Needed: 800 a year of the round bar on which a positioning stage's carriage rolls. All lengths are from the outer face of the first end block.

- Open ball bushings for Ø16 run on it between 18 and 548. Their balls touch the bar directly, with up to 360 N on each bushing.
- End blocks grip it in Ø16 H7 bores, from 0 to 18 and from 548 to 568.
- A housing seats flat on the second block's outer face at 568, and the bar must not hold it off.
- An aluminium support bears on its underside from 18 to 548. M5 screws come up through the support at 58, 208, 358 and 508, and reach 8.5 into the bar.
- The room is dry, with light dust.

Balls rolling on the bar call for a hard, ground surface, so it is cut from hardened Ø16 shafting and the running surface is left as bought. The length is 567, which ends it 1 mm inside the second block, clear of the housing. Chamfers of 0.5 lead it into the bores.

The screw holes are the difficulty, because a tap won't cut the hard skin, about 1.5 deep. Each hole therefore starts with a Ø6 spot face 2.5 deep, which goes through the skin and leaves drill and tap in the soft core. The M5 thread runs to 10 deep. A screw that reaches 8.5 engages 6 mm, or 1.2 diameters, and has 1.5 to spare. The drill point stops 2.2 short of the far side, so it doesn't meet the skin there.

The model, in FreeCAD:

```python
"""Guide shaft."""

import FreeCAD as App
import Part
from FreeCAD import Vector
from math import radians, tan

TRAVEL = 400  # from block to block
SHAFT_D = 16
LEAD_IN = 0.5
PITCH = {3: 0.5, 4: 0.7, 5: 0.8, 6: 1.0}
DRILL_POINT, CHIP_ROOM = 140, 3
CARRIAGE_L = 130
RAIL_L = TRAVEL + CARRIAGE_L
RAIL_PITCH, RAIL_HOLES = 150, 4
RAIL_STATIONS = [RAIL_L / 2 + (k - (RAIL_HOLES - 1) / 2) * RAIL_PITCH for k in range(RAIL_HOLES)]
SHAFT_TAP = 10
SHAFT_SPOT_D, SHAFT_SPOT_DEPTH = 6, 2.5  # goes through the 1.5 of hard skin, so that drill and tap cut the soft core only
FREE_BLOCK_T, MOTOR_BLOCK_T = 18, 20
SHAFT_SETBACK = 1  # the shafts end inside the motor-end block, so that the housing seats on the block alone
SHAFT_L = FREE_BLOCK_T + RAIL_L + MOTOR_BLOCK_T - SHAFT_SETBACK
CLEAR = 1  # the spot cutter starts this far outside the shaft


def facing(point, way):
    return App.Placement(point, App.Rotation(Vector(0, 0, 1), way))


def point_length(d, angle=DRILL_POINT):
    return d / 2 / tan(radians(angle / 2))


def tapped_hole(size, depth, drilled=None, point=DRILL_POINT):
    core, drilled = size - PITCH[size], drilled or depth + CHIP_ROOM
    tip = point_length(core, point)
    thread = Part.makeCylinder(size / 2, depth, Vector(0, 0, -depth))
    drill = Part.makeCylinder(core / 2, drilled, Vector(0, 0, -drilled))
    drill_tip = Part.makeCone(0, core / 2, tip, Vector(0, 0, -drilled - tip))
    return thread.multiFuse([drill, drill_tip])


shaft = Part.makeCylinder(SHAFT_D / 2, SHAFT_L)
shaft = shaft.makeChamfer(LEAD_IN, [e for e in shaft.Edges if isinstance(e.Curve, Part.Circle)])

spot = Part.makeCylinder(SHAFT_SPOT_D / 2, SHAFT_SPOT_DEPTH + CLEAR, Vector(0, 0, -SHAFT_SPOT_DEPTH))
hole = tapped_hole(5, SHAFT_TAP).fuse(spot).removeSplitter()
for z in RAIL_STATIONS:
    place = facing(Vector(0, -SHAFT_D / 2, FREE_BLOCK_T + z), Vector(0, -1, 0))
    shaft = shaft.cut(hole.transformed(place.toMatrix()))

result = shaft.removeSplitter()
Part.show(result)
```
